On the front of a prosthetic foot's carbon ankle spring, a plate spreads the pull of two 3/8 in bolts, 15.7 kN each under 19 mm washers, and has to bear the spring as it bends forward at each push-off. Taking the lower bolt's axis as datum, the second bolt is 23 mm above and the adapter's dome closes off the space at 35.5 mm; the spring is about 26 mm wide near the top, 38 at 8.5 mm below the datum and 44 at 47 below, and its bend begins 33.5 mm below. The bolts are 38.1 mm long and also pass a 1.6 mm washer and 21.6 mm of spring, whose front leaf is 10 mm thick, and must keep at least 9.5 mm in the adapter's thread; 400 plates a year will live with sweat and salt water.

Bolt length caps the thickness: 38.1 − 1.6 − 21.6 − 9.5 leaves 5.4 mm. I take 4.5 mm, which keeps 10.4 mm in the thread.

Carbon and epoxy stand the wet and don't corrode against the spring. Under each washer the preload makes 15,700 N / 201 mm² = 78 MPa. The plate is flat, so it is simply routed from a cured panel and drilled 9.9 mm for a close fit.

It reaches 37.5 mm below the lower bolt, just past the start of the bend. At push-off the spring bends toward it, and the plate gives way as a light helper leaf: (4.5/10)³ is 9% of the front leaf's stiffness. Only the bolts hold the two together, so they rub there at each step. Against chafing, the plate's back is faced with a 0.05 mm polyimide film, cured onto the panel before plates are routed from it; the model leaves out its thickness.

The outline follows the spring's taper, about 37 mm at its widest and 26 at the top, with 6 mm upper corners. The front edge is rounded to 1.5 mm.

The model, in OpenSCAD:

```openscad
// Front plate. y runs up from the start of the spring's bend, 33.5 mm below the lower bolt; z runs forward from the plate's back.

$fn = 96;

INCH = 25.4;
PACK_TOP = 69;
TAPER_MID = 25;
TOP_HALF = 12.8;
TOP_CORNER = 6;
PLATE_T = 4.5;
PLATE_FOOT = -4;
PLATE_FOOT_HALF = 17.5;
PLATE_MID_HALF = 18.2;
PLATE_CORNER = 3;
PLATE_EDGE = 1.5;
BOLT_LOW = 33.5;
BOLT_PITCH = 23;
BOLT_HOLE = INCH * 25 / 64;  // ASME B18.2.8, close fit
BOLT_HEIGHTS = [BOLT_LOW, BOLT_LOW + BOLT_PITCH];

SIDE_STEPS = 48;
EDGE_STEPS = 24;
eps = 0.01;

// Centre of the circle through three points
function arc_centre(a, b, c) =
    let (d = 2 * (a.x * (b.y - c.y) + b.x * (c.y - a.y) + c.x * (a.y - b.y)))
    [(a * a * (b.y - c.y) + b * b * (c.y - a.y) + c * c * (a.y - b.y)) / d,
     (a * a * (c.x - b.x) + b * b * (a.x - c.x) + c * c * (b.x - a.x)) / d];

// Arc from a through b to c, for a centre to the left of the points
function three_point_arc(a, b, c) =
    let (
        m = arc_centre(a, b, c),
        r = norm(a - m),
        from = atan2(a.y - m.y, a.x - m.x),
        to = atan2(c.y - m.y, c.x - m.x)
    )
    [for (i = [0:SIDE_STEPS])
        let (t = from + (to - from) * i / SIDE_STEPS)
        m + r * [cos(t), sin(t)]];

// Front view: sides that curve in toward the top, all corners rounded alike
module front_outline(corner) {
    side = three_point_arc(
        [PLATE_FOOT_HALF, PLATE_FOOT],
        [PLATE_MID_HALF, TAPER_MID],
        [TOP_HALF, PACK_TOP]
    );
    offset(r = corner) offset(delta = -corner)
        polygon(concat(
            side,
            [for (i = [SIDE_STEPS:-1:0]) [-side[i].x, side[i].y]]
        ));
}

// Large corners at the top, small ones at the foot
module plate_outline() {
    hull() {
        intersection() {
            front_outline(TOP_CORNER);
            translate([-2 * PLATE_MID_HALF, TAPER_MID])
                square([4 * PLATE_MID_HALF, PACK_TOP]);
        }
        intersection() {
            front_outline(PLATE_CORNER);
            translate([-2 * PLATE_MID_HALF, TAPER_MID - PACK_TOP])
                square([4 * PLATE_MID_HALF, PACK_TOP]);
        }
    }
}

// Plate with its front edge rounded
module plate() {
    hull()
        for (i = [0:EDGE_STEPS]) {
            a = 90 * i / EDGE_STEPS;
            linear_extrude(PLATE_T - PLATE_EDGE * (1 - sin(a)))
                offset(delta = -PLATE_EDGE * (1 - cos(a)))
                    plate_outline();
        }
}

difference() {
    plate();
    for (y = BOLT_HEIGHTS)
        translate([0, y, -eps])
            cylinder(d = BOLT_HOLE, h = PLATE_T + 2 * eps);
}
```
